A mains connector must hold itself on the inlet's earth pin. This part does the gripping, by tilting on the pin.

Take the foot's rocking edge as datum. The pin's axis passes 4.85 mm above it. The pin is 2 mm wide and 3.9 to 4.1 high, and slides in from the front. The foot sits in a pocket 5.1 wide, between a front seat that slopes 16.7° forward and a stop 1.2 mm behind the edge. A spring-loaded slider, its underside 10.65 above the edge, takes the top end in a notch 3.2 wide and 1.2 long. It holds the part at 16.7° and draws it upright, and the pin must then pass freely.

A 100 N pull on the cord drags the part forward at the pin, and the foot's edge bears it. The grip must tighten with the pull and survive repeated use indoors. 200,000 a year.

A window that is slightly taller than the pin jams on it when the plate leans. At 4.14 mm high with a 0.7 mm land, it bites a 4 mm pin at 8°, and pins of 4.1 and 3.9 at 3° and 12°. All are inside the 16.7° rest angle. It is only 0.04 mm taller than the largest pin, so the window is held closely.

At 8° the biting edges lie 1.27 mm apart along the pin, so it locks itself above a friction of 1.27 / (2 x 4.85) = 0.13.

The plate is 1 mm thick and 4.9 wide. The webs beside the 2.5 mm window are 1.2 each, and 100 N x 2.75 mm bends them to 690 MPa; hence spring-hard 301 stainless. It is pierced and blanked, then the window's ends are relieved at 35° from the front, which leads the pin in, and the land is shaved square. No tumbling, as that would round the edges.

The tail narrows to 2.8 mm for the notch.

The part in OpenSCAD (millimetres):

```openscad
/*
Lock plate, lying on its front face (Z = 0): the foot's rocking edge is on the X axis, and Y runs up the plate.

EARTH_Z and PIVOT_Z are the heights of the pin's axis and of that edge in the connector; only their difference, 4.85, counts here.
*/

$fn = 96;
eps = 0.01;

EARTH_Z = -2;
PIVOT_Z = -6.85;
PLATE_T = 1;
PLATE_W = 4.9;
PLATE_SHOULDER = 10.4;
PLATE_TIP = 11.8;
PLATE_TAIL_W = 2.8;
PLATE_R = 0.4;
BITE_W = 2.5;
BITE_H = 4.14;
BITE_R = 0.1;
BITE_LAND = 0.7;
BITE_RELIEF = 35;
BITE_Y = EARTH_Z - PIVOT_Z - 0.03;  // the land rises as the plate leans

// A symmetric polygon from the corners of its right half.
function both_sides(corners) = concat(
    corners,
    [for (i = [len(corners) - 1 : -1 : 0]) [-corners[i][0], corners[i][1]]]
);

PLATE_HALF = [
    [PLATE_W / 2, 0],
    [PLATE_W / 2, PLATE_SHOULDER],
    [PLATE_TAIL_W / 2, PLATE_SHOULDER],
    [PLATE_TAIL_W / 2, PLATE_TIP]
];

module plate() {
    linear_extrude(PLATE_T)
        offset(r = PLATE_R)
            offset(r = -2 * PLATE_R)
                offset(delta = PLATE_R)
                    polygon(both_sides(PLATE_HALF));
}

module window() {
    translate([0, BITE_Y, -eps])
        linear_extrude(PLATE_T + 2 * eps)
            offset(r = BITE_R)
                square([BITE_W - 2 * BITE_R, BITE_H - 2 * BITE_R], center = true);
}

// The window's ends are relieved from the front, which leaves the land and leads the pin in
module relief() {
    depth = PLATE_T - BITE_LAND;
    translate([0, BITE_Y, 0])
        rotate([90, 0, 90])
            linear_extrude(BITE_W, center = true)
                polygon(both_sides([
                    [BITE_H / 2 + (depth + eps) * tan(BITE_RELIEF), -eps],
                    [BITE_H / 2 - BITE_LAND * tan(BITE_RELIEF), PLATE_T]
                ]));
}

difference() {
    plate();
    window();
    relief();
}
```
